An over-centre lever holds a drone's folding arm open. This part connects the lever to the arm and must let a mechanic set how tightly the latch closes.

Datum: the swivel axis at the arm end.

- At the arm end is a cross-bored swivel pin, 8 mm in diameter, with room for a thread up to M5. Lugs 10 mm apart flank it out to 20 mm.
- The lever's pin is at 61 mm. The eye piece round it has its face at 47 mm and can be threaded up to M5, 8 mm deep.
- The lever's over-centre stop faces the part from 32 to 38 mm, 4.7 mm off its axis.
- Setting: no more than 0.4 mm a turn, with both ends pinned in place, and lockable.
- Push along the part: up to 1.5 kN.
- Outdoors, wet with spray chemicals; 160,000 a year.

To be set with both ends pinned, the part has to work as a turnbuckle. Opposite-hand M5 threads would move 1.6 mm a turn, far too coarse. I use two right-hand threads instead: M5 x 0.8 into the swivel and M5 x 0.5 into the eye. One turn changes the length by the difference, 0.3 mm.

The middle stays as 8 mm hexagon bar, from 8 to 41 mm, for a spanner. Across its corners it measures 9.2 mm, so it turns between the lugs, and a corner just clears the lever's stop, by 0.1 mm. The 6 mm left before the eye takes a thin lock nut.

Only the two ends are turned and threaded, so there is little cutting. Stainless 303 machines freely and is passivated. At the coarse thread, 1.5 kN on 14.2 mm² gives 106 MPa. Nor does the push buckle it: even a plain 4 mm rod, 61 mm between its pins, has an Euler load of 6.4 kN.

The part in build123d (millimetres):

```python
"""Latch link. Along z, from the swivel pin's centre. A spanner turns it in place until the arm presses on its stop."""

import math
from build123d import *

DRAFT = 1
LINK_FLATS = 8
LINK_THREAD = 5
LINK_BODY = (8, 41)
LINK_END = 53


def sin(a):
    return math.sin(math.radians(a))


def cos(a):
    return math.cos(math.radians(a))


def tan(a):
    return math.tan(math.radians(a))


def polar(r, a):
    return r * cos(a), r * sin(a)


def outline(points, r=0):
    """A sketch through corners (u, v), rounded by r, or (u, v, radius)."""
    spots, ends = [Vector(*p[:2]) for p in points], []
    for k, p in enumerate(spots):
        radius = points[k][2] if len(points[k]) > 2 else r
        a, b = (spots[k - 1] - p).normalized(), (spots[(k + 1) % len(spots)] - p).normalized()
        half = a.get_angle(b) / 2
        ends.append([p + a * radius / tan(half), p + (a + b).normalized() * (radius / sin(half) - radius), p + b * radius / tan(half)] if radius else [p])
    edges = []
    for here, there in zip(ends, ends[1:] + ends[:1]):
        edges += [Edge.make_three_point_arc(*here)] if len(here) == 3 else []
        edges += [Edge.make_line(here[-1], there[0])] if (here[-1] - there[0]).length > 1e-5 else []
    return Face(Wire(edges))


def hexagon(flats):
    return outline([polar(flats / 2 / cos(30), 60 * k) for k in range(6)])


def square_to(axis, at):
    """The sketch plane across an axis: (u, v) are (y, z), (x, z) or (x, y)."""
    return {"x": Plane.YZ.offset(at), "y": Plane.XZ.offset(-at), "z": Plane.XY.offset(at)}[axis]


def prism(sketch, axis, start, end, draft=DRAFT, edge=0):
    """The sketch extruded along an axis; it has its full size at start and narrows by the draft; edge rounds the far end."""
    depth = (start - end) if axis == "y" else (end - start)
    solid = Solid.extrude(sketch, (0, 0, depth))
    if draft:
        walls = [f for f in solid.faces() if abs(f.normal_at().Z) < 0.5]
        solid = solid.draft(walls, Plane((0, 0, 0), z_dir=(0, 0, depth)), draft)
    if edge:
        solid = solid.fillet(edge, solid.edges().group_by(Axis.Z)[-1 if depth > 0 else 0])
    return square_to(axis, start).location * solid


def several(things):
    return things if isinstance(things, list) else [things]


def pad(sketch, axis, start, end, draft=DRAFT, at=Location(), edge=0, mode=Mode.ADD):
    add([place * prism(s, axis, start, end, draft, edge) for s in several(sketch) for place in several(at)], mode=mode)


def spun(profile):
    """A solid of revolution about z from corners (radius, z)."""
    return Solid.revolve(Rot(Z=37) * Plane.XZ.location * outline(profile), 360, Axis.Z)


def turned(profile, at=Location(), mode=Mode.ADD):
    add([place * spun(profile) for place in several(at)], mode=mode)


r = LINK_THREAD / 2
with BuildPart() as part:
    pad(hexagon(LINK_FLATS), "z", *LINK_BODY, 0)
    turned([(0, -4), (1.9, -4), (r, -3.4), (r, LINK_END - 0.4), (r - 0.4, LINK_END), (0, LINK_END)])

result = part.part
```
